The double-acting piston of a small gripper cylinder, driven by air at up to 8 bar both ways.
- Bore 20 mm. The end faces of the cylinder room are 21 mm apart, the stroke is 6 mm, and the piston may touch neither face, since the stops lie elsewhere.
- The front rod has a 5.97 mm shank, 13 mm long, that passes into the piston. An 8 mm tail rod screws on its end from behind, and the two shoulders carry 190 N. High-strength anaerobic adhesive seals the shank in the piston and locks the thread.
- Rings in stock: O-ring 16 × 2 mm, split PTFE guide ring 20 × 17 × 4 mm.
- Nothing but these two rings should rub on the bore.
- Clean, filtered air. Moving mass should be low.
- Needed: 1,000 a year.

With 21 mm of room and 6 mm of stroke, a length of 14 mm leaves 0.5 mm free at each end. Aluminium 6061 keeps the moving mass down, and the shape is purely round, so it is turned from bar in two chuckings.

The body is 19.8 mm across, 0.1 mm clear of the bore all round, and the PTFE ring in its 17 mm groove does the guiding. The O-ring groove is 16.6 mm across and 2.7 mm wide. That leaves 1.7 mm for a 2 mm cord, a squeeze of 15%. About 2 mm of metal stands on each side of both grooves.

A pad 11 mm across and 0.5 mm high on each end gives the rods' shoulders a flat seat. The 6 mm hole fits the rod's shank with 0.03 mm of play, which the adhesive fills, so no air passes along the shank.

CAD program (build123d, mm):

```python
"""Piston. Origin: the rear pad."""

from build123d import *

BORE = 20
LEAD = 0.3  # lead-in chamfers
PLAY = 0.1
PISTON_GROOVE = (16.6, 2.7)
PISTON_D, PISTON_L, PISTON_BORE = 19.8, 14, 6
PAD_D, PAD = 11, 0.5  # the rods clamp these pads
PISTON_SEAL_X, BAND_X = 2.5, 7.4
BAND_D, BAND_W = 17, 4  # guide ring
BELOW = (Align.CENTER, Align.CENTER, Align.MAX)


def facing(way, points):
    """Places on a face that looks along way."""
    return [Plane(origin=p, z_dir=way) for p in points]


def drilled(d, depth, mouth=0):
    """A hole down from each current place, countersunk to mouth."""
    Cylinder(d / 2, depth, align=BELOW, mode=Mode.SUBTRACT)
    if mouth:
        Cone(d / 2, mouth / 2, (mouth - d) / 2, align=BELOW, mode=Mode.SUBTRACT)


def outline(corners, plane=Plane.XY):
    """A face from its corners (u, v), or (u, v, radius) where they are rounded."""
    with BuildSketch(plane) as sketch:
        Polygon(*[c[:2] for c in corners], align=None)
        for u, v, radius in (c for c in corners if len(c) == 3):
            fillet(sketch.vertices().sort_by_distance((u, v, 0))[0], radius)
    return sketch.sketch


def turned(profile, mode=Mode.ADD):
    """A solid of revolution about X from its outline (x, diameter)."""
    ends = [(profile[-1][0], 0), (profile[0][0], 0)]
    revolve(outline([(x, d / 2) for x, d in profile] + ends), Axis.X, mode=mode)


def groove(x, size, to):
    """A ring groove about X that starts at x; size is its diameter and width, and it is open toward the diameter to."""
    d, w = size
    revolve(outline([(x, d / 2), (x + w, d / 2), (x + w, to / 2), (x, to / 2)]), Axis.X, mode=Mode.SUBTRACT)


PISTON_HALF = [(0, PAD_D), (PAD, PAD_D), (PAD, PISTON_D - 2 * LEAD), (PAD + LEAD, PISTON_D)]
BAND_GROOVE = (BAND_D, BAND_W + PLAY)

with BuildPart() as piston:
    turned(PISTON_HALF + [(PISTON_L - x, d) for x, d in reversed(PISTON_HALF)])
    groove(PISTON_SEAL_X, PISTON_GROOVE, BORE)
    groove(BAND_X, BAND_GROOVE, BORE)
    with Locations(*facing((1, 0, 0), [(PISTON_L, 0, 0)])):
        drilled(PISTON_BORE, PISTON_L, PISTON_BORE + 2 * LEAD)

result = piston.part
```
